Four motors of a small quadcopter enter their hubs from below. This part holds each one in and is also the landing foot.

Requirements (motor axis as centre, floor z = 0, mm):
- Motor can 7.0 across, rear end at z = 5.4, front end at 21.4. Two 0.6 leads leave its rear and go out at 240°.
- Hub: radius 4.45, underside z = 14.5, with lugs at 60°, 180° and 300°, 2.7 wide, out to radius 5.6, top at z = 18.6, ramped underneath.
- Spokes leave the hub at 0°, 120° and 240°, up to 3.4 wide, underside z = 14.5.
- Resist 1.5 mN m of motor torque and the push when a propeller is pressed on.
- Take a 1.5 m drop of the 62 g aircraft on one foot, 0.9 J.
- Fit by one push, without tools or loose pieces.
- 800,000 a year.

One push must both grip the can and lock to the hub, so the part has to spring. I mould it in ABS, with three slits 1.9 wide that let the wall open. One of them is also the way out for the leads.

The seat is 6.92 across over 2.8, which is 0.08 under the can, and friction there takes the torque. A ledge under the can's rim carries the push of the propeller. Below it a hollow 2.0 deep leaves room for the leads.

Above the can's seat rise three forks, and the gaps of 4.6 between them take the spokes. Each fork has a window 3.0 wide for its lug, closed on top by two barbs that leave 1.7. They catch 0.5 on each side, 0.2 above the lug.

The foot is 3.6 across with a bevelled tip. It is cored out to keep its wall even. The drop is to be tested.

The model, in CadQuery:

```python
"""Motor cup. Pushed over the can from below. Its three forks snap over the hub's lugs and shut the motor in; its tip is the foot."""

import math
import cadquery as cq

RIB_DRAFT = 0.6
HUB_R, HUB_Z, HUB_TOP = 4.4, 14.5, 22.4
LUG_W = 2.9
LUG_TOP = 18.6
SLIT_ANGLES, LUG_ANGLES = (0, 120, 240), (60, 180, 300)
MOTOR_D = 7
MOTOR_L = 16
MOTOR_Z = HUB_TOP - 1  # the can's front face
SEAT_L = 2.8  # the band that grips the can; the rest of each bore is drafted
CUP_SEAT = MOTOR_D - 0.08
CUP_Z, CUP_FLOOR, CUP_TOP, FOOT_D, SLOT_W = 2.4, 3.4, HUB_Z - 0.25, 3.6, 1.9
FINGER_R, FINGER_Z = HUB_R + 0.2, 19.8  # inside at the root, and tips; as thick as ABS fills
BARB_Z, BARB_GAP = LUG_TOP + 0.2, 1.7  # the fingers' tips hook over the lugs


def lean(height, degrees):
    return abs(height) * math.tan(math.radians(degrees))


def rib(x0, x1, y0, y1, root, tip, draft):
    """A drafted block that has these sizes at its tip and grows toward its root."""
    g = lean(tip - root, draft)
    return (
        cq.Workplane("XY", origin=((x0 + x1) / 2, (y0 + y1) / 2, root))
        .rect(x1 - x0 + 2 * g, y1 - y0 + 2 * g)
        .extrude(tip - root, taper=draft)
    )


def turned(profile):
    return cq.Workplane("XZ").polyline(profile).close().revolve(360, (0, 0, 0), (0, 1, 0))


def about_z(body, angle):
    return body.rotate((0, 0, 0), (0, 0, 1), angle)


def cup_slots():
    """Three slits for the leads and for grip, the gaps between the forks, and the forks' mouths."""
    one = [
        rib(2.6, 6.2, -SLOT_W / 2, SLOT_W / 2, FINGER_Z + 1, CUP_FLOOR, RIB_DRAFT),
        rib(3, 6.2, -2.3, 2.3, FINGER_Z + 1, CUP_TOP, 1),
        about_z(rib(3, 6.2, -BARB_GAP / 2, BARB_GAP / 2, FINGER_Z + 1, BARB_Z, 3), LUG_ANGLES[0]),
    ]
    return [about_z(s, a) for a in SLIT_ANGLES for s in one]


def between_fingers():
    """The room that the hub takes in the cup."""
    top = FINGER_Z + 1
    return turned([(0, CUP_TOP), (FINGER_R, CUP_TOP), (FINGER_R + lean(top - CUP_TOP, 3), top), (0, top)])


can_end, fork = MOTOR_Z - MOTOR_L, LUG_W / 2 + 0.05

forks = turned([
    (0, CUP_TOP - 2.3), (HUB_R, CUP_TOP - 2.3), (FINGER_R + 1.2, CUP_TOP - 1),
    (FINGER_R + 1.3, FINGER_Z), (0, FINGER_Z),
])
for a in LUG_ANGLES:
    forks = forks.cut(about_z(rib(3, 6.2, -fork, fork, CUP_TOP - 3, BARB_Z, RIB_DRAFT), a))

cup = turned([
    (0, 0), (1.1, 0), (FOOT_D / 2 - 0.15, 0.6), (FOOT_D / 2, CUP_Z), (HUB_R - 0.6, CUP_Z),
    (HUB_R + 0.08, CUP_Z + 0.7), (FINGER_R, CUP_TOP), (0, CUP_TOP),
]).union(forks)
cup = cup.cut(turned([
    (0, CUP_TOP), (MOTOR_D / 2 + 0.3, CUP_TOP), (MOTOR_D / 2 + 0.03, CUP_TOP - 0.4),
    (CUP_SEAT / 2, can_end + SEAT_L), (CUP_SEAT / 2, can_end), (CUP_SEAT / 2 - 0.45, can_end),
    (CUP_SEAT / 2 - 0.5, CUP_FLOOR), (0.7, CUP_FLOOR), (0.6, 1.2), (0, 1.2),
]))
for tool in [between_fingers(), *cup_slots()]:
    cup = cup.cut(tool)

result = cup
```
